- Carries a cutter grinder's table and houses its drives; dry grit. 200 a year.
- X from middle, Y back from front face, Z up from base's seat, mm.
- Base dowels: 10 at X ±262, Y 260.
- Two size 20 rails, 820 long: Y 90 and 188, Z 194; 180 kg.
- Cylinder caps 46 square: outer faces X ±266, axis Y 138, Z 202; thrust 1,200 N.
- Valve block hangs from Z 149: X 194-399, Y 23-133, 139 high.
- Front spigots: hand drive 44 at X 134, Z 160; cross feed 42 at X -107, Z 43.
- Rope drum, 57 across, 29 long: X 134, Z 202, behind Y 38.
- Throttle spigot 22, right end: Y 78, Z 75.
- Reversing lever, 16 wide: pivot X 220, Y 15, Z 109; stop it at 6° each way.
- A carriage 430 wide, 151 high with its oil cup, comes from behind to Y 221; its 128 sleeve, 184 high, to Y 247.
- The carriage's sheet apron, 384 wide, 131 high, runs ahead of it to Y 56.
- Cross bed under the carriage, on the same seat: 450 wide, 99 high, from Y 208 back.

Two long rails need a stiff, flat seat, and the drives need room beneath it. I cast the bed in grey iron, because ribs and cored rooms come with the pour and 200 a year pay for a pattern. The seats are then machined.

It is a box with 20 mm front and end walls, open below so that the valve block can go in. The tunnel behind is 458 mm wide and 160 mm high, which leaves the carriage 14 mm each side and 9 mm above; a notch clears the sleeve.

The rear rail lies against a 3.5 mm shoulder. A 4 mm shoulder outside each cylinder cap takes the thrust: 1,200 N / (46 x 4 mm²) = 6.5 N/mm².

A 41 mm pocket in the front lip stops the lever at 6°. One dowel has a round hole, the other a slot pointing at it, which takes up the scatter of their distance. The front also has two T-slots.

The part in CadQuery (millimetres):

```python
"""Bed. Here Y 0 lies 48 behind the front face, and Z 0 lies 676 below the base's seat."""

import math
import cadquery as cq

RIGHT, BACK, FRONT, UP, DOWN = (1, 0, 0), (0, 1, 0), (0, -1, 0), (0, 0, 1), (0, 0, -1)
SIDES = (-1, 1)
HERE = cq.Location((0, 0, 0))
DRAFT = 2
EDGE_BREAK = 0.5  # on the machined edges, where a hand meets them
LINE_LENGTH = 6
CLEARANCE = {4: 4.5, 5: 5.5, 6: 6.6, 8: 9, 10: 11, 12: 13.5}
CAP_HEAD = {4: 7, 5: 8.5, 6: 10, 8: 13, 10: 16, 12: 18}
T_SLOTS = {10: (17, 7, 17), 12: (20, 8, 20), 14: (24, 10, 24)}  # throat: head room's width and height, floor


class Screws:
    def __init__(self, d, length, grip, way, seats):
        self.d, self.length, self.grip, self.way, self.seats = d, length, grip, way, seats


def facing(point, way):
    """The place at a point whose z looks along way."""
    return cq.Location(cq.Plane(point, BACK if abs(way[0]) > 0.9 else RIGHT, way))


def polar(radius, degrees):
    return radius * math.cos(math.radians(degrees)), radius * math.sin(math.radians(degrees))


BED_SEAT = 676
WALL = 22
BED_HALF, BED_FRONT, BED_BACK, BED_TOP = 422, -48, 242, 903
LIP_BACK, RAIL_SEAT, RAM_SEAT, BED_DECK = -10, 870, 855, 852
BED_WALL, BED_FLOOR, RAIL_SHOULDER = 20, BED_SEAT + WALL, 3.5
BED_SLOTS, BED_SLOT_END = (868, 809), -233
FACE_HOLE_X, FACE_HOLE_Z, FACE_HOLE_PITCH, FACE_HOLES = -389, 886, 70, 9
TUNNEL_HALF, TUNNEL_TOP = 229, 836
OIL_SCREW = Screws(6, 10, 0, RIGHT, [(BED_HALF, 94, 830)])
BED_SCREWS = Screws(12, 40, WALL - 2, UP, [(s * x, y, BED_FLOOR - 2) for s in SIDES for x, y in ((290, 196), (70, 18))])
BED_DOWELS, DOWEL = [(s * 262, 212, BED_SEAT) for s in SIDES], (10, 24)
DOWEL_SLOT, DOWEL_ROOM = 14, 12  # the slot's length, and the depth of hole and slot in the bed
WAY_TOP = 760
WAY_FRONT = 160
LUBRICATOR = cq.Location((-320, BED_BACK + 2, 790))
LUBRICATOR_SCREWS = Screws(6, 16, 5, BACK, [(s * 47, 5, -17) for s in SIDES])
STROKE = 400
RAIL_YS = (42, 140)
RAIL_LENGTH = 820
RAIL_PITCH = 60
RAIL_HOLES = [RAIL_PITCH * (k - 6.5) for k in range(14)]
RAIL_SCREWS = Screws(5, 20, 9, UP, [(x, y, RAIL_SEAT + 9) for y in RAIL_YS for x in RAIL_HOLES])
RAM_Y = 90
RAM_Z = 878
PISTON_LENGTH = 34
CAP_SQUARE = 46
CAP_LENGTH = 40
CAP_SPIGOT = 9
CAP_PORT_X = 9
CAP_PORT = facing((CAP_PORT_X, 0, -CAP_SQUARE / 2), DOWN)
BARREL_HALF = (STROKE + PISTON_LENGTH) / 2 + CAP_SPIGOT
RAM_CAPS = [cq.Location((0, RAM_Y, RAM_Z), (0, 0, 1), a) * cq.Location((BARREL_HALF, 0, 0)) for a in (180, 0)]
RAM_SCREWS = Screws(6, 50, 39, UP, [(20, s * 16, 16) for s in SIDES])
RAM_PAD = (BARREL_HALF - 10, BARREL_HALF + CAP_LENGTH), (RAM_Y - 24, RAM_Y + 24)
HAND_X, HAND_Z = 134, 836
HAND = facing((HAND_X, BED_FRONT, HAND_Z), FRONT)
HAND_MODULE = 1.5
HAND_TEETH = 20
DRUM_TEETH = 36
DRUM_Z = HAND_Z + HAND_MODULE * (HAND_TEETH + DRUM_TEETH) / 2
DRUM = facing((HAND_X, LIP_BACK, DRUM_Z), BACK)
HAND_SCREWS = Screws(6, 20, 7, UP, [(*polar(44, a), 7) for a in (30, 150, 270)])
HAND_PORT = cq.Location((0, 0, 0), (0, 0, 1), -60) * facing((36, 0, 0), DOWN)
TRIP_X = 220
TRIP_Y = -33
TRIP_Z = 785
TRIP_SWING = 6
TRIP_HALF = 8
GATE_HALF = (BED_TOP - TRIP_Z) * math.tan(math.radians(TRIP_SWING)) + TRIP_HALF / math.cos(math.radians(TRIP_SWING))
GATE = (TRIP_X - GATE_HALF, TRIP_X + GATE_HALF), (TRIP_Y - 8, TRIP_Y + 8), 4  # a pocket: along x, along y, corner radius
VALVE_X, VALVE_Y, VALVE_Z = (194, 399), (-25, 85), (686, 825)
VALVE_SCREWS = Screws(8, 140, 126, DOWN, [(x, y, VALVE_Z[1] - 126) for x, y in ((268, -14), (362, -14), (320, 75), (362, 75))])
THROTTLE_Y = 30
THROTTLE_Z = 751
THROTTLE = facing((BED_HALF, THROTTLE_Y, THROTTLE_Z), RIGHT)
THROTTLE_SCREWS = Screws(5, 25, 15, UP, [(*polar(23, a), 15) for a in (90, 210, 330)])
CROSS_X = -107
CROSS_Z = 719
CROSS = facing((CROSS_X, BED_FRONT, CROSS_Z), FRONT)
CROSS_SCREWS = Screws(6, 20, 7, UP, [(*polar(31, a), 7) for a in (90, 210, 330)])
CARRIAGE_THICK = 45


def ends(size):
    return (-size, size) if isinstance(size, (int, float)) else sorted(size)


def block(xs, ys, zs, r=0, along="|Z"):
    """A block between limits (one number: that far each way), its edges along one axis rounded."""
    (x0, x1), (y0, y1), (z0, z1) = ends(xs), ends(ys), ends(zs)
    feature = cq.Workplane("XY", origin=(x0, y0, z0)).box(x1 - x0, y1 - y0, z1 - z0, centered=False)
    return feature.edges(along).fillet(r) if r else feature


def room(xs, ys, zs, r=5):
    """A cored room, rounded all over."""
    return block(xs, ys, zs).edges().fillet(r)


def drafted(xs, ys, root, tip, r):
    """A cast pad that narrows from the height root to the height tip."""
    (x0, x1), (y0, y1) = ends(xs), ends(ys)
    outline = cq.Sketch().rect(x1 - x0, y1 - y0).vertices().fillet(r)
    return (
        cq.Workplane("XY", origin=((x0 + x1) / 2, (y0 + y1) / 2, root))
        .placeSketch(outline)
        .extrude(tip - root, taper=DRAFT)
    )


def rod(d, start, way, length):
    return cq.Workplane(obj=cq.Solid.makeCylinder(d / 2, length, cq.Vector(*start), cq.Vector(*way)))


def prism(corners, limits):
    """An outline of (y, z) drawn out along x."""
    low, high = ends(limits)
    return cq.Workplane("YZ").workplane(offset=low).polyline(corners).close().extrude(high - low)


def sharp_edges(piece, where, inside):
    """The inside or the outside corners of a piece; where picks them by their middles."""
    solid = piece.solids().val()
    edges = []
    for edge in solid.Edges():
        middle = edge.positionAt(0.5)
        if not where(middle):
            continue
        normals = [face.normalAt(middle) for face in edge.ancestors(solid, "Face").Faces()]
        if math.degrees(normals[0].getAngle(normals[-1])) > 25:
            aside = (normals[0] - normals[-1]).normalized() * 0.2
            if solid.isInside(middle + aside) == inside:
                edges.append(edge)
    return edges


def blend(casting, r, where):
    """Rounds the inside corners of a casting."""
    return casting.newObject(sharp_edges(casting, where, inside=True)).fillet(r)


def break_edges(piece, where):
    """Chamfers the straight outside edges that are longer than LINE_LENGTH."""
    edges = [edge for edge in sharp_edges(piece, where, inside=False) if edge.geomType() == "LINE" and edge.Length() > LINE_LENGTH]
    return piece.newObject(edges).chamfer(EDGE_BREAK)


def bore(start, *lengths, at=(HERE,)):
    """A stepped bore along z from start: (diameter, up to z), ...; one at each place."""
    corners = [(0, start)]
    for d, end in lengths:
        corners += [(d / 2, start), (d / 2, end)]
        start = end
    corners.append((0, start))
    tool = cq.Workplane("XZ").polyline(corners).close().revolve(360, (0, 0, 0), (0, 1, 0)).val()
    return cq.Workplane("XY").newObject([tool.moved(place) for place in at])


def slot(length, width, zs, at):
    low, high = ends(zs)
    return cq.Workplane(cq.Plane(at)).workplane(offset=low).slot2D(length, width).extrude(high - low)


def t_slot(throat, length, at):
    """A T-slot along x in the face z = 0."""
    wide, high, floor = T_SLOTS[throat]
    return slot(length, throat, (-floor, 1), at).union(slot(length + wide - throat, wide, (-floor, high - floor), at))


def places(screws, *frames):
    return [frame * facing(seat, screws.way) for frame in frames or [HERE] for seat in screws.seats]


def clearance(screws, sink):
    """Clearance holes under the heads, and counterbores over them."""
    return bore(-screws.grip, (CLEARANCE[screws.d], 0), (CAP_HEAD[screws.d] + 1.5, sink), at=places(screws))


def tapped(screws, *frames):
    return bore(-screws.length - screws.d / 2, (screws.d, -screws.grip), at=places(screws, *frames))


def bed_body():
    """The outside of the bed."""
    body = prism([(BED_FRONT, BED_SEAT), (BED_BACK, BED_SEAT), (BED_BACK - 4, BED_DECK), (66, BED_DECK), (65, RAIL_SEAT), (LIP_BACK, RAIL_SEAT),
                  (LIP_BACK, BED_TOP), (BED_FRONT, BED_TOP)], BED_HALF)
    body = body.edges("|X").edges(cq.selectors.BoxSelector((-1, 60, BED_DECK - 1), (1, BED_BACK, BED_DECK + 1))).fillet(3)
    body = body.union(drafted(RAIL_LENGTH / 2 + 2, (RAIL_YS[1] - 16, RAIL_YS[1] + 20), BED_DECK, RAIL_SEAT + RAIL_SHOULDER, 4))  # the rear rail's rib
    for s in SIDES:
        body = body.union(drafted((s * (BARREL_HALF - 6), s * (BARREL_HALF + CAP_LENGTH + 12)), (RAM_Y - 32, RAM_Y + 42), BED_DECK, RAM_SEAT + 4, 4))  # seats of the cylinder's caps
    body = blend(body, 3, lambda at: at.y > 70 and at.z > BED_DECK - 1)
    x, y, z = LUBRICATOR.toTuple()[0]
    return body.union(prism([(y - 10, BED_SEAT), (y, BED_SEAT), (y, z + 14), (y - 10, z + 20)], (x - 60, x + 60)))  # pad for the oil pump


def bed_casting():
    """A box, open below, that bridges the front of the cross bed."""
    inner, face_in, under, beam = BED_HALF - BED_WALL, BED_FRONT + BED_WALL, BED_SEAT - 20, WAY_TOP + CARRIAGE_THICK + 8
    bed = (
        bed_body()
        .cut(room(inner, (face_in, RAIL_YS[1] - 12), (BED_FLOOR, TUNNEL_TOP)))
        .cut(room((-262, inner), (62, WAY_FRONT - 10), (under, beam)))  # the pipes come in here, under the beam that bears the rear rail
        .cut(room((VALVE_X[0] - 60, inner), (face_in, 100), (under, beam)))
        .cut(room(TUNNEL_HALF, (100, BED_BACK + 20), (under, beam)))
        .cut(room(TUNNEL_HALF, (WAY_FRONT, BED_BACK + 20), (under, TUNNEL_TOP)))
    )
    for s in SIDES:
        port = s * (BARREL_HALF + CAP_PORT_X)
        bed = (
            bed
            .cut(room((s * (TUNNEL_HALF + 14), s * inner), (100, BED_BACK - WALL), (BED_FLOOR, TUNNEL_TOP)))
            .cut(room((port - 20, port + 20), (RAM_Y - 26, RAM_Y + 32), (TUNNEL_TOP - 10, TUNNEL_TOP + 8)))  # for a spanner on the cylinder's pipe nut
        )
    bed = (
        bed
        .cut(room((TUNNEL_HALF + 14, inner), (100, WAY_FRONT + 6), (under, beam)))
        .cut(block((-85, 140), (182, BED_BACK + 20), (TUNNEL_TOP - 1, BED_DECK), r=15))  # clears the column's sleeve
        .union(block((257, 380), (face_in - 6, VALVE_Y[1] + 4), (VALVE_Z[1], TUNNEL_TOP + 1), r=5))  # the valve block's seat
        .union(block((-inner - 6, BED_SLOT_END + 20), (face_in - 6, LIP_BACK), (788, TUNNEL_TOP + 6), r=5, along="|X"))  # backs the lower T-slot
        .union(rod(104, (HAND_X, face_in - 1, HAND_Z), BACK, 17))
        .cut(block((HAND_X - 34, HAND_X + 34), (LIP_BACK - 2, 24), (beam, RAIL_SEAT + 4), r=4))  # the rope drum's well
        .cut(room((TRIP_X - 28, TRIP_X + 28), (TRIP_Y - 6, face_in + 8), (under, RAIL_SEAT), 4))  # the reversing lever swings here
    )
    for x, half in ((-BED_HALF, BED_HALF / 2 + 10), (HAND_X, 55)):
        bed = blend(bed, 3, lambda at: abs(at.x - x) < half and at.y < 0 and at.z < TUNNEL_TOP + 4)
    return bed


bed = bed_casting()
bed = bed.cut(block(BED_HALF, (RAIL_YS[1] - 20, RAIL_YS[1] + 10), (RAIL_SEAT, BED_TOP)))  # the rear rail lies against a shoulder
for s in SIDES:
    bed = bed.cut(block([s * x for x in RAM_PAD[0]], RAM_PAD[1], (RAM_SEAT, RAIL_SEAT)))  # the shoulders take the cylinder's thrust
bed = bed.cut(block(*GATE[:2], (RAIL_SEAT - 6, BED_TOP), r=GATE[2]))  # its ends stop the reversing lever
for z in BED_SLOTS:  # T-slot 12
    bed = bed.cut(t_slot(12, 2 * (BED_SLOT_END + BED_HALF), facing((-BED_HALF, BED_FRONT, z), FRONT)))
face_holes = [facing((FACE_HOLE_X + k * FACE_HOLE_PITCH, BED_FRONT, FACE_HOLE_Z), BACK) for k in range(FACE_HOLES)]
bed = (
    bed
    .cut(bore(0, (8, 16), at=face_holes))
    .cut(bore(-40, (44, 0), at=[HAND]))
    .cut(bore(0, (14, 40), at=[HAND * HAND_PORT]))
    .cut(bore(-BED_WALL - 4, (42, 0), at=[CROSS]))
    .cut(bore(-BED_WALL, (24, 0), at=[THROTTLE]))
    .cut(bore(-20, (8, 0), at=[DRUM]))
    .cut(bore(0, (22, RAM_SEAT - TUNNEL_TOP), at=[cap * CAP_PORT for cap in RAM_CAPS]))
)

# A hole for the first dowel; for the second a slot that points at it, and so takes up the scatter of their distance.
bed = (
    bed
    .cut(rod(DOWEL[0], BED_DOWELS[0], UP, DOWEL_ROOM))
    .cut(slot(DOWEL_SLOT, DOWEL[0], (0, DOWEL_ROOM), facing(BED_DOWELS[1], UP)))
)

bed = (
    bed
    .cut(clearance(BED_SCREWS, sink=BED_TOP - BED_FLOOR))
    .cut(tapped(RAIL_SCREWS))
    .cut(tapped(OIL_SCREW))
    .cut(tapped(RAM_SCREWS, *RAM_CAPS))
    .cut(tapped(VALVE_SCREWS))
    .cut(tapped(HAND_SCREWS, HAND))
    .cut(tapped(CROSS_SCREWS, CROSS))
    .cut(tapped(THROTTLE_SCREWS, THROTTLE))
    .cut(tapped(LUBRICATOR_SCREWS, LUBRICATOR))
)
bed = break_edges(bed, lambda at: at.y < BED_FRONT + 1 or at.y > LIP_BACK - 1 and (at.z > BED_TOP - 1 or abs(at.x) > BED_HALF - 1 and not BED_SEAT + 1 < at.z < RAIL_SEAT - 1))

result = bed
```
